We need a plug for the rear end of each bore in a two-bore air cylinder: 10,000 a year. All depths are from the body's rear face.

The bore has a 26 mm seat down to 8.0, then a 30 degree slope to 25 mm. A 1.2 mm circlip holds the plug from behind, its inner face at 3.0; the plug must give way a little inward while the clip goes in. Seal with a 23.5 x 1.5 O-ring; the seat is plain only from 4.4 inward.

The piston's flat end, 22 mm across, stops at 11.0 against a TPU buffer ring that your part holds. The ring is 14.2 across and 2.7 long, with a 6 mm hole through it and a rim 15 across and 0.7 thick at its rear end. Air enters from the side at 9.9 to 14.1 and must reach the piston's end.

Proof pressure of 15 bar puts 796 N on the plug. Range -10 to 60 °C.

This is a round plug with one seal groove, turned from 6061-T6 bar and anodised.

It is 7 long, from the clip at 3.0 to a depth of 10.0, which leaves 1 mm in front of the piston for air. The 25.9 head alone centres it in the seat. The nose is 24.5, clear of the bore, and a 30 degree slope joins the two. That slope stands almost 0.3 short of the body's, so the plug can move inward while the clip is fitted.

The O-ring groove is 2 wide and 23.6 at its floor. It lies at depths of 4.5 to 6.5, just inside the plain seat, and squeezes the 1.5 cord by 0.3.

The buffer sits in a pocket 14 across and 1.7 deep. Its last 0.9 is undercut to 15.2, where the rim catches. The ring then stands 1.0 proud and meets the piston.

The model, in build123d:

```python
"""Back cover: the plug. z = 0 is its front end, at a depth of 10.0 from the body's rear face, and z points to the rear."""

import math
from build123d import *

BODY_L = 82
BORE = 25
SEAT_D = 26  # both ends of each bore are stepped up for the covers
REAR_SEAT = 8
LEAD_IN = 30  # slope of the lead-ins
CLIP_EDGE = 1.8
COVER_FIT = 0.1
COVER_FLOAT = 0.2  # a cover goes so much past its place to let the circlip in; the air holds it out against the clip
BACK_NOSE_D = BORE - 0.5  # clear of the bore, so that the seat alone centres the back cover
BACK_COVER_L = 7
O_GROOVE_W = 2
O_GROOVE_DEPTH = 1.2
BACK_O_AT = 4.5
EDGE_BREAK = 0.3
POCKET_D, POCKET_DEPTH, POCKET_UNDERCUT_D = 14, 1.7, 15.2
REAR_BUMPER_ID = 6
UNDERCUT_W = 0.9
CLIP_T = 1.2
BACK_COVER_X = BODY_L - CLIP_EDGE - CLIP_T - BACK_COVER_L
BACK_STEP = BODY_L - REAR_SEAT - BACK_COVER_X + COVER_FLOAT
SLOPE = math.tan(math.radians(LEAD_IN))
BACK_STEP_L = (SEAT_D - COVER_FIT - BACK_NOSE_D) / 2 / SLOPE


def point_length(d, angle=140):
    return d / 2 / math.tan(math.radians(angle / 2))


head, nose, e = (SEAT_D - COVER_FIT) / 2, BACK_NOSE_D / 2, EDGE_BREAK
with BuildPart() as cover:
    with BuildSketch(Plane.XZ):
        Polygon((0, POCKET_DEPTH + point_length(REAR_BUMPER_ID, 118)), (REAR_BUMPER_ID / 2, POCKET_DEPTH), (POCKET_D / 2, POCKET_DEPTH), (POCKET_D / 2, e),
                (POCKET_D / 2 + e, 0), (nose - e, 0), (nose, e), (nose, BACK_STEP - BACK_STEP_L), (head, BACK_STEP), (head, BACK_COVER_L - e),
                (head - e, BACK_COVER_L), (0, BACK_COVER_L), align=None)
        with Locations((SEAT_D / 2, BACK_O_AT)):
            Rectangle(2 * O_GROOVE_DEPTH, O_GROOVE_W, mode=Mode.SUBTRACT)
        with Locations((0, POCKET_DEPTH)):
            Rectangle(POCKET_UNDERCUT_D / 2, UNDERCUT_W, align=(Align.MIN, Align.MAX), mode=Mode.SUBTRACT)
    revolve(axis=Axis.Z)

result = cover.part
```
